A 50 mm water hose runs along the arms of a firefighting robot's boom and slides a little as the joints move. This bracket holds it off the steel arm, with the hose's centre 46 mm from the arm's face. The hose runs in a bought rubber grommet that snaps into a 62 mm hole in a 6 mm panel; the grommet's lip is 68 mm across. If the hose snags, it may pull 1 kN along the arm. The place is wet and sooty, and 48 are needed a year.

The grommet sets the thickness, so I take 6.35 mm S235 sheet, laser-cut and welded upright on the arm. A 1 kN pull along the hose bends the bracket across its thin direction: 46 N m on a foot 84 mm wide gives 81 MPa, well below yield.

The outline is as wide as the foot all the way up and closes over the hole with 40 mm corner radii. That leaves 11 mm of steel beside and above the 62 mm hole, and 15 mm below it, enough for the grommet's lip to clear the arm. The eye is closed, with no cap or screws to lose. The price is that the hose must be drawn through before a large end fitting goes on.

The part in CadQuery (millimetres):

```python
"""Water guide."""

import cadquery as cq

PLATE = 6.35
WATER_HOSE = 50

EYE_RISE, EYE_D = 46, WATER_HOSE + 12


def make_water_guide():
    return (
        cq.Workplane("XZ")
        .moveTo(0, (EYE_RISE + 42) / 2)
        .rect(84, EYE_RISE + 42)
        .moveTo(0, EYE_RISE)
        .circle(EYE_D / 2)
        .extrude(PLATE / 2, both=True)
        .edges("|Y")
        .edges(">Z")
        .fillet(40)
    )


result = make_water_guide()
```
